- Last gear of a robot forearm's roll axis, with no reducer after it, so its play is the arm's play. It transmits 255 Nm, 640 at peak, both ways, in oil.
- Datum: the forearm's rear face; distances run rearward.
- Forearm: 52 mm bore, 9 deep; eight M8 threads on a 70 mm circle.
- Pinion: module 2, 19 teeth, 27 wide, centres 145 mm apart, overlapping from the face to 24 mm.
- A 33 mm drive shaft passes through. The wheel houses its 47 × 9 bearing at 13 to 22 mm, free to float 1 mm, and a 32 × 42 × 7 lip seal ahead of it.
- An 85 mm gear turns 31 mm behind the face.
- No gear-flank grinding is available.
- 1,500 a year.

Centres of 145 mm with a 19-tooth pinion give 126 teeth. At 255 Nm the tooth force is 255 / 0.126 = 2,020 N. Over a 24 mm face that is about 760 MPa of nominal contact pressure, too much for tempered steel alone. So the wheel is turned and hobbed from tempered 42CrMo4, and its teeth are then hardened. The seats are ground last, true to the teeth, because the flanks can't be ground. Each tooth is cut only 0.025 mm thin, to keep the play small.

A 51.98 mm spigot centres the wheel. The eight screw heads are sunk 11 mm: left on the rear face they would stand 8 mm high, with the next gear 7 mm away.

The bearing's bore is 47.02 mm, so its ring slides. Ahead of it lie the 42 mm seal seat and a 36 mm hole that clears the shaft.

Eight 46 mm windows take out 2.5 kg and leave a rim 14.5 mm deep under the teeth. Four small holes hold the wheel for machining.

CAD program (build123d, mm):

```python
"""Axis 4 wheel. The forearm's rear face lies at z = 22, and rearward is -z."""

import math
from dataclasses import dataclass
from build123d import *

SLIDING = 0.02  # play of a bearing ring that floats
CLEAR = {3: 3.4, 4: 4.5, 5: 5.5, 6: 6.6, 8: 9, 10: 11, 12: 13.5, 16: 17.5}
SEAT = {3: 6.5, 4: 8, 5: 10, 6: 11, 8: 15, 10: 18, 12: 20, 16: 28}
WAYS = {"+X": (1, 0, 0), "-X": (-1, 0, 0), "+Y": (0, 1, 0), "-Y": (0, -1, 0), "+Z": (0, 0, 1), "-Z": (0, 0, -1)}
ACROSS = {"+X": "+Y", "-X": "-Y", "+Y": "-X", "-Y": "+X", "+Z": "+X", "-Z": "-X"}


def facing(way, x=0, y=0, z=0):
    """The work plane through a point that looks that way. Its y is the piece's z, or y on a level plane."""
    return Plane((x, y, z), x_dir=WAYS[ACROSS[way]], z_dir=WAYS[way])


def polar(radius, angle):
    return radius * math.cos(math.radians(angle)), radius * math.sin(math.radians(angle))


def ring(diameter, count, start=None):
    """Points evenly round a circle; they straddle the y axis unless a start angle is given."""
    first = 90 + 180 / count if start is None else start
    return [polar(diameter / 2, first + 360 * k / count) for k in range(count)]


GEARS_4B = (2, 19, 126)
WHEEL_SPIGOT = 52
WHEEL_RING = ring(70, 8)
BACKLASH = 0.06
AXIS_4_BACKLASH = 0.025
SHAFT_SEAL = (32, 42, 7)
SHAFT_BEARING = 47  # outside of bearing 6906


def outline(points):
    """A face through corners (x, y) or (x, y, radius)."""
    face = Face(Wire.make_polygon([p[:2] for p in points]))
    for x, y, r in (p for p in points if len(p) == 3):
        face = face.fillet_2d(r, [face.vertices().sort_by_distance((x, y, 0))[0]])
    return face


def spun(points, plane=Plane.XY):
    """A body of revolution about the plane's normal, from corners (r, z) or (r, z, radius)."""
    section = Plane(plane.origin, x_dir=plane.x_dir, z_dir=-plane.y_dir)
    return Solid.revolve(section * outline(points), 360, Axis(plane.origin, plane.z_dir))


@dataclass
class Holes:
    """Drilled holes below the plane. thread: tapped M d so deep. seat: counterbored so wide from above down to the plane."""
    plane: Plane
    points: list
    d: float
    depth: float
    thread: float = 0
    seat: float = 0
    above: float = 0
    reamed: bool = False
    pitch: float = 0

    def cuts(self):
        r = (self.d - self.pitch) / 2
        top = max(self.seat, self.d) / 2
        wall = [(r, -self.thread), (self.d / 2, -self.thread)] if 0 < self.thread < self.depth else [(self.d / 2, -self.depth)] * bool(self.thread)
        mouth = [(self.d / 2, 0), (top, 0)] if self.seat else []
        hole = spun([(0, -self.depth - r * math.tan(math.radians(20))), (r, -self.depth), *wall, *mouth, (top, self.above), (0, self.above)])
        return [place * hole for place in self.places()]

    def places(self, lift=0.0):
        return [self.plane.location * Pos(x, y, lift) for x, y in self.points]

    def threads(self):
        return [{"male": False, "d": self.d, "pitch": self.pitch, "from": list(a.position), "to": list(b.position)}
                for a, b in zip(self.places(), self.places(-self.thread))]


def passed(plane, points, size, depth, sunk=0):
    """Clearance holes for screws whose heads bear on the plane, sunk so far under the face."""
    return Holes(plane, points, CLEAR[size], depth, seat=SEAT[size] if sunk else 0, above=sunk)


def machine(work):
    """Cuts a piece's faces, seats and holes from the part that is being built."""
    if work:
        add([cut for feature in work.values() for cut in feature.cuts()], mode=Mode.SUBTRACT)


@dataclass
class Round:
    """A turned piece along z: from start, steps (diameter, up to z) outside and inside; a bore of 0 is solid."""
    start: float
    outside: list
    inside: list = ()
    lead: float = 0.5

    def line(self, inner=False):
        """Corners (r, z) from the start to the end, with a chamfer on each edge."""
        steps = (self.inside or [(0, self.outside[-1][1])]) if inner else self.outside
        sign, z, points = -1 if inner else 1, self.start, []
        for k, (d, end) in enumerate(steps):
            proud = [d and (not 0 <= n < len(steps) or sign * (d - steps[n][0]) > 2 * self.lead) for n in (k - 1, k + 1)]
            r, edge = d / 2, d / 2 - sign * self.lead
            points += [(edge, z), (r, z + self.lead)] if proud[0] else [(r, z)]
            points += [(r, end - self.lead), (edge, end)] if proud[1] else [(r, end)]
            z = end
        return points

    def solid(self):
        return spun(self.line() + self.line(True)[::-1])


def half_tooth(module, teeth, radius, backlash):
    """Half the angle that an involute tooth takes up at this radius, in degrees."""
    involute = lambda angle: math.tan(angle) - angle
    base = module * teeth / 2 * math.cos(math.radians(20))
    return math.degrees((math.pi / 2 - backlash / module) / teeth + involute(math.radians(20)) - involute(math.acos(min(base / radius, 1))))


def toothed(module, teeth, start, end, backlash=BACKLASH):
    """An involute spur wheel, with a tooth on +x."""
    pitch = module * teeth / 2
    root, tip = pitch - 1.25 * module, pitch + module
    foot = max(root, pitch * math.cos(math.radians(20)))
    edges = []
    for k in range(teeth):
        at = lambda r, side, n=k: Vector(*polar(r, 360 * n / teeth + side * half_tooth(module, teeth, r, backlash)), start)
        for side in (-1, 1):
            edges.append(Edge.make_three_point_arc(at(foot, side), at(0.55 * foot + 0.45 * tip, side), at(tip, side)))
            if foot > root:
                edges.append(Edge.make_line(at(root, side), at(foot, side)))
        edges += [Edge.make_line(at(tip, -1), at(tip, 1)), Edge.make_line(at(root, 1), at(root, -1, k + 1))]
    return Solid.extrude(Face(Wire(edges)), (0, 0, end - start))


WHEEL_4 = Round(-2, [(GEARS_4B[0] * (GEARS_4B[2] + 2), 22), (WHEEL_SPIGOT - 0.02, 30)], [(SHAFT_BEARING + SLIDING, 10), (SHAFT_SEAL[1], 18), (36, 30)])
WHEEL_4_WORK = {
    "screws": passed(facing("-Z", z=9), WHEEL_RING, 8, 14, 11),
    "windows": Holes(facing("-Z", z=WHEEL_4.start), ring(172, 8), 46, 25),
    "fixture": Holes(facing("-Z", z=WHEEL_4.start), ring(216, 4, 0), CLEAR[6], 25),
}

with BuildPart() as wheel:
    add(WHEEL_4.solid())
    machine(WHEEL_4_WORK)
    add(toothed(*GEARS_4B[::2], -3, 31, AXIS_4_BACKLASH), mode=Mode.INTERSECT)

result = wheel.part
```
